Design the screw closure for a single-use 15 mL sample tube that is spun in a centrifuge. Heights are from the tube's rim.
- Outside thread on the tube: 19 mm across, 2 mm pitch, over the first 5 mm below the rim. Under it the tube is 16.9 mm across.
- The mouth is bevelled inside, from 15.4 mm across at the rim to 14.7 mm at 2 mm down.
- Seals blood and cell cultures without a separate gasket.
- Turned by two fingers, at about 0.3 N m.
- Tubes stand 24 mm apart, each with its closure on, above a disk 19.3 mm below the rim. Keep to 23.5 mm across and 15 mm below the rim.
- At 4,750 rpm it is pressed towards the tube with up to 497² x 0.085 / 9.81 = 2,100 x g.
- Used at -10 to 40 °C.
- Yearly need: 56,000.

The seal has to come from the cap itself, so its middle is sunk 3 mm into the mouth as a tapered plug. The plug follows the bevel at about 10° a side and first grips at 0.04 mm a side. The rim is then still 0.4 mm short of the ceiling, so the thread tightens the plug and nothing else.

PP gives a little as it wedges, and it suits a part that is thrown away after one run. At 56,000 a year it is injection-moulded.

The plug is hollow from above. Solid, it would be 4.2 mm thick, and would cool slowly and shrink away from the bevel. As a dish, its walls stay between about 1.2 and 1.6 mm.

The cap is 22.4 mm across, which leaves 1.6 mm between neighbours at 24 mm pitch. Its 11 mm height gives two fingers something to hold, and the skirt ends 9.5 mm above the disk. Below the thread the skirt opens slightly, which guides it onto the tube.

The part in CadQuery (millimetres):

```python
"""Tube cap. z = 0 is the tube's rim; the sunk middle wedges into the mouth's bevel, and seals before the rim lands."""

import cadquery as cq

SEAL_PRESS = 0.04
TUBE_D = 16.9
TUBE_WALL = 1.1
TUBE_THREAD = 19
TUBE_THREAD_L = 5
TUBE_CAP_R, TUBE_CAP_H, TUBE_CAP_TOP = 11.2, 11, 1.2
TUBE_BORE, TUBE_BEVEL, TUBE_BEVEL_L, TUBE_RIM_GAP = TUBE_D - 2 * TUBE_WALL, 0.35, 2, 0.4


def outline(corners):
    """The face inside an outline, with its corners rounded."""
    points = [c[:2] for c in corners]
    face = cq.Sketch().polygon(points + points[:1])
    for x, y, radius in (c for c in corners if len(c) == 3):
        face = face.reset().vertices(cq.selectors.NearestToPointSelector((x, y, 0))).fillet(radius)
    return face.reset()


skirt, plug = TUBE_CAP_TOP - TUBE_CAP_H, TUBE_BORE / 2 + TUBE_BEVEL + SEAL_PRESS
cap = (
    cq.Workplane("XZ")
    .placeSketch(
        outline([(0, -2.2), (2.5, -2.2), (4.5, -3), *[(plug + z * TUBE_BEVEL / TUBE_BEVEL_L, z) for z in (-3, TUBE_RIM_GAP)],
                 (TUBE_THREAD / 2, TUBE_RIM_GAP), (TUBE_THREAD / 2, -TUBE_THREAD_L),
                 (TUBE_THREAD / 2 + 0.3, skirt), (TUBE_CAP_R, skirt), (TUBE_CAP_R - 0.2, TUBE_CAP_TOP, 0.8),
                 (plug - 1.2, TUBE_CAP_TOP, 0.5), (plug - 1.6, -1.8), (4.5, -1.8), (2, -0.6, 5), (0, -0.6)])
    )
    .revolve(360, (0, 0, 0), (0, 1, 0))
)

result = cap
```
